Tip of a toy dart: it must stick to smooth surfaces and not hurt a child of three.

The dart's shaft is polypropylene, Ø4, with a flat front end. From the shaft's tail to the tip's front rim the dart must measure 65 mm, and the shaft ends 60.5 mm from its tail. Three darts sit side by side in a launcher, their axes at the corners of a triangle with 14.7 mm sides, and the tips must not touch. The launcher's front lies 33 mm behind the rim.

Each shot carries 0.03 J. The tip must not come off under a 60 N pull, as children twist and chew it. Every robot has three: 300,000 a year.

Suction wants the largest cup that fits. Neighbouring axes are 14.7 mm apart, so Ø14 leaves 0.7 mm between tips. Spread over that 154 mm², 0.03 J is about 195 J/m².

The material is a soft TPE, moulded directly over the polypropylene shaft so that no glue is needed. The dish is 1.6 mm deep. Its lip is 0.9 mm thick at the rim, thin enough to flatten on a wall, and thickens toward the centre. Between the dish and the shaft's end lie 2.8 mm of soft material.

For the pull, a Ø5.6 sleeve runs back along the shaft and covers 10.5 mm of it. That is π × 4 × 10.5 = 132 mm² of bond, or 0.45 MPa at 60 N. The sleeve widens toward the cup: at the shaft's end it is Ø5.86 and its own section is 14.4 mm², so it may see 4.2 MPa there. That is a lot for a soft grade, and the grade has to be chosen by a pull test. The whole tip is 15 mm long, well clear of the launcher.

CAD program (build123d, mm):

```python
"""Dart cup. Z runs along the dart toward its rim; the shaft's tail is at z = 58, the rim at z = 123."""

from build123d import *

DART_L = 65
DART_D = 4
CUP_D = 14
CUP_SLEEVE = (5.6, 12)
DART_TAIL = 58


def dart_end():
    return DART_TAIL + DART_L


end, r, sleeve = dart_end(), CUP_D / 2, CUP_SLEEVE[0] / 2
start = end - 3 - CUP_SLEEVE[1]
with BuildPart() as cup:
    with BuildSketch(Plane.XZ):
        with BuildLine():
            Polyline((r, end), (r, end - 0.9), (sleeve + 0.15, end - 3), (sleeve, start), (DART_D / 2, start), (DART_D / 2, end - 4.5), (0, end - 4.4), (0, end - 1.6))
            TangentArc((0, end - 1.6), (r, end), tangent=(1, 0))
        make_face()
    revolve(axis=Axis.Z)

result = cup.part
```
